The encoders of a robot arm keep their turn counts on a battery in the base. It must be changed from outside, with the controller on, without a loose battery falling into the base. Design the cover.

From the recess's centre, y up: the recess is 97 × 75 mm and 1.5 mm deep, its lower corners 6.5 mm in radius and its upper ones 30.5. A 64 × 40 window lies at (0, −4), with a foam gasket round it out to 73 × 49. M4 threads are at (±42, −30), (±41, 10) and (0, 30). The battery holder weighs 30 g, is 60 × 16 mm and 19 mm deep, and has two M3 clearance holes 52 mm apart; it hangs on a slack lead. IP67 applies. One per arm, 1,000 arms a year.

If the battery is fixed to the cover, both come out together and nothing can drop. Two 3 mm holes at (±26, −4) take pressed-in studs, and the holder is held on these from inside, within the gasket's line.

The cover is a flat plate of 5052 aluminium, laser cut and painted. Its outline, 96 × 74 mm, leaves 0.5 mm all round in the recess. The arched top, with 30 mm corners against 6 mm below, lets it go in only one way up. Five 4.5 mm holes lie outside the gasket.

The lower screws stand 84 mm apart, and between them the plate alone must press the foam. I take 3.04 mm sheet, which is eight times as stiff as 1.52 mm.

The model, in CadQuery:

```python
"""Battery cover. The encoders' battery comes out with it, on a slack lead, and is changed with the controller switched on."""

import cadquery as cq

CLEAR = {2.5: 2.9, 3: 3.4, 4: 4.5, 5: 5.5, 6: 6.6, 8: 9, 10: 11, 12: 13.5, 16: 18}
COVER_M = 4
DOOR = (96, 74)
DOOR_ARCH = 30
DOOR_R = 6
DOOR_T = 3.04
DOOR_SCREWS = [(42, -30), (41, 10), (0, 30), (-41, 10), (-42, -30)]
BATTERY_AT = (0, -4)

BATTERY_STUDS = [(BATTERY_AT[0] + side * 26, BATTERY_AT[1]) for side in (-1, 1)]

result = (
    cq.Workplane("XY")
    .box(*DOOR, DOOR_T, centered=(True, True, False))
    .edges("|Z and >Y").fillet(DOOR_ARCH)
    .edges("|Z and <Y").fillet(DOOR_R)
    .faces(">Z").workplane(origin=(0, 0, 0))
    .pushPoints(DOOR_SCREWS).hole(CLEAR[COVER_M])
    .faces(">Z").workplane(origin=(0, 0, 0))
    .pushPoints(BATTERY_STUDS).hole(3)
)
```
